The inner race of a thin ball bearing has to take the shape of the oval cam it is pressed on. Heights count from the plane of the balls.

- Cam: an ellipse of 25.36 × 24.66 mm, 4 mm long, centred on that plane. Behind it a shoulder of 26.8 mm outside diameter stops the ring. The press is 0.01 mm on a mean diameter of 25.01 mm.
- 23 balls of 2.778 mm run on a 29 mm circle.
- A ball cage with a bore of 27.7 mm turns around the ring and must not touch it, even at the long axis.
- It runs at 3,500 rpm on average, in grease. At peak torque the gear mesh presses inward with about 210 N at two opposite places; thrust is up to 50 N.
- Yearly quantity 4,000.

Rolling contact asks for hardened 100Cr6, but the ring must also bend. It is turned, hardened and ground round, and the cam springs it oval.

With a 25 mm bore and 26.8 mm outside it is 0.9 mm thick. Bending by 0.175 mm then gives 210,000 × 3 × 0.175 × 0.45/12.95² = 300 MPa. The press adds 0.01/25 × 210,000 = 84 MPa. A thicker ring would be stressed more, since the shape is forced on it.

The groove has a radius of 1.44 mm, slightly more than the ball's 1.389 mm, and is 0.29 mm deep. That holds the balls against the thrust and leaves 0.6 mm of steel under the groove. The outside stays 0.45 mm from the cage, of which the oval uses 0.175 mm. Chamfers of 0.3 mm at both ends of the bore lead it onto the cam.

The part in CadQuery (millimetres):

```python
"""Inner wave ring. Round as it is ground; z = 0 is the balls' plane."""

import cadquery as cq

EDGE = 0.3
CAM_D = 25
CAM_T = 4
INNER_LAND = 26.8
BALL_D = 2.778
BALL_PCD = 29
GROOVE_R, BALL_PLAY = 1.44, 0.005  # 0.02 on the diameter, of which the press on the cam leaves 0.01


def groove_centre(side):
    """Radius of the centre of a ball groove's arc; side 1 is the outer ring."""
    return BALL_PCD / 2 + side * (BALL_D / 2 + BALL_PLAY - GROOVE_R)


groove = (
    cq.Workplane("XZ")
    .moveTo(groove_centre(-1), 0)
    .circle(GROOVE_R)
    .revolve(360, (0, 0, 0), (0, 1, 0))
)

result = (
    cq.Workplane("XY")
    .circle(INNER_LAND / 2)
    .circle(CAM_D / 2)
    .extrude(CAM_T / 2, both=True)
    .faces("|Z")
    .edges(cq.selectors.RadiusNthSelector(0))
    .chamfer(EDGE)
    .cut(groove)
)
```
